This housing joins the robot's wrist bracket to the bearing of the tool flange, and encloses the gear between them.

Datum: the floor of the bracket's recess, measured downward on the flange axis. The recess is 100 mm across (H7), 3.5 deep, with sixteen M4 threads, 9 deep, on an 83 mm circle; inside 69 mm its floor lies 2.5 higher, clear of the gear's screw heads. The gear's fixed ring is 70 across and 7.5 thick; its lower face sits at 9.5, with twelve M3 screws on a 62 mm circle. Its cup, 50.4 across, hangs down to 30.8. The crossed roller bearing's outer ring is 95 across and 15 high, its top at 38.5, with sixteen 4.5 mm holes on 83 mm. The bearing's rings part at 66 mm; the inner one turns, its top flush with the outer's. A 35 mm shaft passes up through it and needs a 35 by 52 by 5 lip seal above the bearing.

Loads: 300 N, 122 mm below the bearing's middle, and 56 N m of gear torque. Grease inside, oil mist outside. 300 a year.

Gear and bearing must share one axis with the motor above, so the housing is a turned ring with a seat for each. 6061-T6 bar keeps weight off the arm's end.

A 100 mm spigot centres it in the bracket and bears on the recess floor; the rim outside stays 0.3 mm clear, so only one face locates. The fixed ring has a 70 mm seat with twelve M3 threads, and the cup turns in a 54 mm bore. The bearing enters only 2 mm, enough to centre it, and the rest stands in the open.

Sixteen 4.5 mm holes run right through, so one set of long M4 screws clamps bearing, housing and bracket. At the bracket the load's lever is 168 mm, so its 50 N m puts about 4 × 50/(16 × 0.083) = 150 N on the worst screw.

The lip seal sits just above the bearing. At the top, a step inside the screw circle holds an O-ring. The outside is 113 mm, which leaves 9 mm around the bearing.

The model, in FreeCAD:

```python
"""Flange housing. z runs up the flange axis, and the floor of the bracket's recess lies at z = -58.5."""

import math
import FreeCAD as App
import Part
from FreeCAD import Vector

LEAD_IN = 0.5
PLAY = 0.03
WIDE_PLAY = 0.04
CORD = 2
GROOVE_H = 1.5
DRILL_POINT = 140
PITCH = {3: 0.5, 4: 0.7, 5: 0.8, 6: 1, 8: 1.25, 10: 1.5}
CLEAR = {3: 3.4, 4: 4.5, 5: 5.5, 6: 6.6, 8: 9, 10: 11}
UP = Vector(0, 0, 1)
DOWN = Vector(0, 0, -1)
SPLINE_OD = 70
SPLINE_PCD = 62
SPLINE_SCREWS = 12
ROLLER_OD = 95
ROLLER_RACE = 66
ROLLER_OUT_PCD = 83
ROLLER_OUT_SCREWS = 16
FLANGE_SEAL = (35, 52, 5)
SHELF_Z = (-62, -43)
HOUSING_D, HOUSING_END, SPLINE_Z, ROLLER_TOP = 113, -99, -68, -97
HOUSING_PILOT, HOUSING_TOP = 100, -58.5  # the housing's spigot centres the flange's gear on its motor


def slip(d):
    """The radius of a pilot that slips into a seat of this diameter."""
    return (d - (PLAY if d <= 100 else WIDE_PLAY)) / 2


def point_length(d):
    return d / 2 / math.tan(math.radians(DRILL_POINT / 2))


def turned(outline, at=Vector(0, 0, 0), way=UP):
    """The solid that an outline of (radius, height) sweeps about the line from at along way."""
    points = [Vector(r, 0, h) for r, h in outline]
    face = Part.Face(Part.makePolygon(points + points[:1]))
    solid = face.revolve(Vector(0, 0, 0), UP, 360)
    solid.Placement = App.Placement(at, App.Rotation(UP, way))
    return solid


def drilled(d, depth, spots, way, above=0.01):
    return [Part.makeCylinder(d / 2, depth + above, spot - way * above, way) for spot in spots]


def tapped(d, thread, spots, way, above=0.01):
    pitch = PITCH[d]
    depth = thread + 2 * pitch + 0.5
    core = round(d - pitch + 0.01, 1)
    outline = [(0, -above), (d / 2, -above), (d / 2, thread), (core / 2, thread),
               (core / 2, depth), (0, depth + point_length(core))]
    return [turned(outline, spot, way) for spot in spots]


def circle_of(pcd, count, z, start=0):
    angles = [math.radians(start + 360 * k / count) for k in range(count)]
    return [Vector(pcd / 2 * math.cos(a), pcd / 2 * math.sin(a), z) for a in angles]


ROLLER_HOLES = circle_of(ROLLER_OUT_PCD, ROLLER_OUT_SCREWS, HOUSING_TOP, 180 / ROLLER_OUT_SCREWS)
C = LEAD_IN
SEAL_Z, CUP_ROOM = ROLLER_TOP + 1.8, 54  # the flange's lip seal stands here; bore round the flexspline
CORNER_R = SPLINE_OD / 2 + CORD  # the housing's O-ring lies in a corner inside the screws
HOUSING_OUTSIDE = [
    (HOUSING_D / 2 - 1, HOUSING_END),
    (HOUSING_D / 2, HOUSING_END + 1),
    (HOUSING_D / 2, SHELF_Z[0] - 5),
    (HOUSING_D / 2 - 2, SHELF_Z[0] - 3),
    (HOUSING_D / 2 - 2, SHELF_Z[0] - 0.3),
    (slip(HOUSING_PILOT), SHELF_Z[0] - 0.3),
    (slip(HOUSING_PILOT), HOUSING_TOP - 0.3),
    (slip(HOUSING_PILOT) - 0.3, HOUSING_TOP),
]
HOUSING_INSIDE = [
    (ROLLER_OD / 2 + C, HOUSING_END),
    (ROLLER_OD / 2, HOUSING_END + C),
    (ROLLER_OD / 2, ROLLER_TOP),
    (ROLLER_RACE / 2 + 2, ROLLER_TOP),
    (ROLLER_RACE / 2 + 2, ROLLER_TOP + 0.6),
    (FLANGE_SEAL[1] / 2 - 2, ROLLER_TOP + 0.6),
    (FLANGE_SEAL[1] / 2 - 2, SEAL_Z),
    (FLANGE_SEAL[1] / 2, SEAL_Z),
    (FLANGE_SEAL[1] / 2, SEAL_Z + FLANGE_SEAL[2]),
    (CUP_ROOM / 2, SEAL_Z + FLANGE_SEAL[2] + 2),
    (CUP_ROOM / 2, SPLINE_Z),
    (SPLINE_OD / 2, SPLINE_Z),
    (SPLINE_OD / 2, HOUSING_TOP - GROOVE_H - 0.3),
    (SPLINE_OD / 2 + 0.3, HOUSING_TOP - GROOVE_H),
    (CORNER_R + 0.2, HOUSING_TOP - GROOVE_H),
    (CORNER_R + 0.2, HOUSING_TOP),
]
HOUSING_BORES = (drilled(CLEAR[4], HOUSING_TOP - HOUSING_END + 1, ROLLER_HOLES, DOWN)
                 + tapped(3, 10, circle_of(SPLINE_PCD, SPLINE_SCREWS, SPLINE_Z), DOWN))
outline = HOUSING_OUTSIDE + HOUSING_INSIDE[::-1]

piece = turned(outline)
result = piece.cut(HOUSING_BORES)
Part.show(result)
```
